The encoder's cable plugs into this socket on top of a servo motor, which must stay tight to IP67. It sits on a flat aluminium face over a 12 x 9 mm gasket, 1.2 mm thick in a recess 0.95 mm deep, and is held by two M2 screws 16.8 mm apart with heads 3.5 mm across and 1.3 mm high; the plug's own four M2 screws, at 16.4 x 7.8 mm, pass through into the same face. Seven 0.8 mm contacts stand in rows of four and three, 2.2 mm apart with a pitch of 1.95 mm, their 0.4 mm collars 0.85 mm above the face, and the plug's nose needs a cavity 7.7 x 5.5 mm with its two rear corners bevelled by 1.1 mm. Width is limited to 22 mm and height to 7 mm, for 50,000 motors a year.

Seven fine contacts must be held, insulated and sealed, so the socket is moulded round them in PBT-GF30 V0, which keeps its size in damp. Their collars are buried in the 2.1 mm of plastic under the cavity, which stops them from being pushed out.

The base is 20.6 x 11.6 mm with a flat underside. Screwed down, it squeezes the gasket from 1.2 to 0.95 mm, or 21%.

The plug has to land flat on the 2.4 mm deck. The two fixing screws therefore sit in notches that leave 1 mm of plastic under them; their heads end at 2.3 mm, just below the deck. Four plain 2.2 mm holes let the plug's screws bite in the aluminium, so no thread pulls on the plastic; the base is only squeezed between the plug and the face.

The shroud is 9.4 x 7.2 mm and ends 5.8 mm above the face. Its cavity has two filled rear corners, so the plug goes in only one way.

CAD program (CadQuery, mm):

```python
"""Encoder socket."""

import cadquery as cq

SIGNAL_BASE = (20.6, 11.6)
SIGNAL_SHROUD = (9.4, 7.2)
SIGNAL_SCREWS, SIGNAL_EAR, SIGNAL_DECK, SIGNAL_H, SIGNAL_KEY = 16.8, 1, 2.4, 5.8, 1.1
SIGNAL_PLUG_HOLES = (16.4, 7.8)
SIGNAL_PITCH, SIGNAL_ROW, SIGNAL_PIN = 1.95, 1.1, (0.8, -1.4, 0.85, 4.8)
CLEAR = {2: 2.2, 2.5: 2.7, 3: 3.4}


def grid(width, length, x=0, y=0):
    return [(x + i * width / 2, y + j * length / 2) for i in (-1, 1) for j in (-1, 1)]


def rounded_rectangle(width, length, radius):
    return cq.Sketch().rect(width, length).vertices().fillet(radius)


def lug_holes():
    """Two for the socket's own screws, and four for those of the cable's plug."""
    return [(side * SIGNAL_SCREWS / 2, 0) for side in (-1, 1)] + grid(*SIGNAL_PLUG_HOLES)


def signal_pins():
    """Four in the rear row and three in the front row, alternating."""
    return [((k - 3) * SIGNAL_PITCH / 2, SIGNAL_ROW * (-1) ** k) for k in range(7)]


def contact_profile(d, tail, collar_at, tip):
    r, collar = d / 2, 0.8 * d
    return [(0, tail), (r, tail), (r, collar_at), (collar, collar_at), (collar, collar_at + d / 2), (r, collar_at + d / 2), (r, tip - 0.5 * d), (0.28 * d, tip), (0, tip)]


def make_signal_contact():
    return cq.Workplane("XZ").polyline(contact_profile(*SIGNAL_PIN)).close().revolve(360, (0, 0, 0), (0, 1, 0))


def encoder_socket_body():
    """The moulding without the room that its contacts take."""
    socket = cq.Workplane("XY").placeSketch(rounded_rectangle(*SIGNAL_BASE, 1.5)).extrude(SIGNAL_DECK, taper=1)
    shroud = (
        cq.Workplane("XY", origin=(0, 0, SIGNAL_DECK))
        .placeSketch(rounded_rectangle(*SIGNAL_SHROUD, 0.9))
        .extrude(SIGNAL_H - SIGNAL_DECK, taper=0.5)
    )
    # the cavity's two rear corners are filled up to the rim, and key the plug
    cavity_outline = (
        cq.Sketch()
        .rect(SIGNAL_SHROUD[0] - 1.7, SIGNAL_SHROUD[1] - 1.7)
        .vertices(">Y")
        .chamfer(SIGNAL_KEY)
        .reset()
        .vertices()
        .fillet(0.3)
    )
    cavity = (
        cq.Workplane("XY", origin=(0, 0, SIGNAL_H))
        .placeSketch(cavity_outline)
        .extrude(SIGNAL_DECK - 0.3 - SIGNAL_H, taper=0.5)
    )
    # the screw heads sink into notches, below the deck
    notches = (
        cq.Workplane("XY", origin=(0, 0, SIGNAL_EAR))
        .rarray(SIGNAL_SCREWS + 4, 1, 2, 1)
        .slot2D(4 + 3.9, 3.9)
        .extrude(SIGNAL_DECK)
    )
    return (
        socket.union(shroud)
        .cut(cavity)
        .cut(notches)
        .pushPoints(lug_holes())
        .circle(CLEAR[2] / 2)
        .cutThruAll()
    )


contact = make_signal_contact().val()
contacts = cq.Workplane("XY").pushPoints(signal_pins()).eachpoint(lambda loc: contact.moved(loc))

result = encoder_socket_body().cut(contacts)
```
